Swinging arm that presses a clamp bar on a microplate's end, on a carrier orbiting at 1 mm radius. One design serves both ends: 2,000 a year.

- Datum: pivot axis, at mid-width; "in" is toward the plate.
- Carrier lugs: inner faces at ±22.2 mm, 5.3 thick, bores 4.03.
- Stops: carrier's end face, 1.0 out and 5.5 to 11.5 up (shut); its underside, 5.5 up (open, 14°).
- Springs, 7 mm across: 9 in, at ±5.5 and ±15.5, ending at pivot height. Two or four are fitted, 25 N each shut, 34 N at 11°.
- Clamp bar: back face 1.0 out, recess 79.4 long, its roof 30.5 up, M2 screws at ±37, 28.75 up.
- Opening slide: eye 9.6 wide, 8.7 to 11.5 down. Shaking brings its ends to 3.5 and 11 in. It pulls the arm to 11° with 120 N.
- Room: 4.4 down, 13.3 at the eye; 46.6 wide up to 17 up.
- Plate load: 32 N, 20.5 up.
- Wiped with alcohol or dilute bleach.

Springs, stops, slide and bar all act round one pivot, so the arm is a single lever milled from aluminium. Bent sheet would give no depth for the pivot threads and spring seats.

- **Blade:** 44 mm wide to pass between the lugs, 2.5 thick. Under 32 N it bends 32 x 20.5³ / (3 x 69,000 x 57 mm⁴) = 0.02 mm. Its inner face is the shut stop.
- **Head:** widens to 79 mm for the bar's screws. It is 4.5 mm thick, which allows blind M2 threads 3.5 deep.
- **Tail:** ends 13.5 mm in and 2.3 up, so it meets the carrier at 14°. Four pockets, 7.6 mm across, seat the springs; 2 mm holes drain them.
- **Finger:** 6 mm wide and 3.5 thick, 4 to 7.5 mm in, so it clears the eye by at least 0.5 mm as it orbits. Its filleted root sees 120 N x 6.1 mm / 13.5 mm³ = 54 MPa, well below yield.
- **Pivot:** an M3 thread in each end. Only 0.8 mm of metal lies above it.

Dilute bleach can pit aluminium; this needs a test.

CAD program (build123d, mm):

```python
"""Latch arm."""

from build123d import *

CARRIER_L = 133
PIVOT_X = 65.5
PIVOT_THREAD = 5.5
PIVOT_PILOT = 7
ARM_W, ARM_IN, ARM_OUT, ARM_FOOT, KNUCKLE_R = 44, CARRIER_L / 2 - PIVOT_X, 3.5, -3.5, 3
TEE_W, TEE_OUT, TEE_Z, TEE_H = 79, 5.5, 28.75, 3.5
TAIL_X, TAIL_TOP, FINGER_X0, FINGER_X1, FINGER_W, FINGER_END = -13.5, 2.3, -7.5, -4, 6, -12
SPRING_X, SPRING_Z, SPRING_YS, SPRING_SEAT_D, DRAIN_D = -9, 0, (15.5, 5.5), 7.6, 2
BAR_SCREW_Y = 37
BAR_THREAD, BAR_PILOT = 3.5, 4.1
UP, CUT = (Align.CENTER, Align.CENTER, Align.MIN), Mode.SUBTRACT
SIDES = (-1, 1)
SPRING_SEATS = [(SPRING_X, j * y) for y in SPRING_YS for j in SIDES]
ALONG_X, ALONG_Y, FLIP = Rot(0, 90, 0), Rot(-90, 0, 0), Rot(180, 0, 0)


def rounds(points, d, z0, z1, mode=Mode.ADD):
    with Locations(*[(x, y, z0) for x, y in points]):
        Cylinder(d / 2, z1 - z0, align=UP, mode=mode)


def holes(points, d, z0, z1):
    rounds(points, d, z0, z1, CUT)


def mirrored(half):
    return half + [(-a, b) for a, b in reversed(half)]


def near(sketch, points):
    return [sketch.vertices().sort_by_distance((a, b, 0))[0] for a, b in points]


tee0, tee1, half = TEE_Z - TEE_H / 2, TEE_Z + TEE_H / 2, ARM_W / 2
with BuildPart() as arm:
    with BuildSketch(Plane.XZ) as section:
        Polygon((ARM_OUT, ARM_FOOT), (ARM_OUT, tee0), (TEE_OUT, tee0), (TEE_OUT, tee1), (ARM_IN, tee1), (ARM_IN, TAIL_TOP),
                (TAIL_X, TAIL_TOP), (TAIL_X, ARM_FOOT), (FINGER_X0, ARM_FOOT), (FINGER_X0, FINGER_END),
                (FINGER_X1, FINGER_END), (FINGER_X1, ARM_FOOT), align=None)
        fillet(near(section, [(ARM_OUT, ARM_FOOT)]), KNUCKLE_R)
    extrude(amount=TEE_W / 2, both=True)
    with BuildSketch(Plane.YZ) as front:
        Polygon(*mirrored([(FINGER_W / 2, FINGER_END), (FINGER_W / 2, ARM_FOOT), (half, ARM_FOOT), (half, tee0 - 2.5),
                           (half + 11, tee0), (TEE_W / 2, tee0), (TEE_W / 2, tee1)]), align=None)
        fillet(near(front, mirrored([(FINGER_W / 2, ARM_FOOT), (half, tee0 - 2.5)])), 2.5)
        fillet(near(front, mirrored([(TEE_W / 2, tee0), (TEE_W / 2, tee1)])), 0.8)
    extrude(amount=-TAIL_X, both=True, mode=Mode.INTERSECT)
    holes(SPRING_SEATS, SPRING_SEAT_D, SPRING_Z, TAIL_TOP)
    holes(SPRING_SEATS, DRAIN_D, ARM_FOOT, SPRING_Z)
    with Locations(ALONG_Y, ALONG_Y * FLIP):
        for d, depth in ((3, PIVOT_THREAD), (2.5, PIVOT_PILOT)):
            holes([(0, 0)], d, half - depth, half)
    with Locations(ALONG_X):
        for d, depth in ((2, BAR_THREAD), (1.6, BAR_PILOT)):
            holes([(-TEE_Z, i * BAR_SCREW_Y) for i in SIDES], d, 0, ARM_IN + depth)

result = arm.part
```
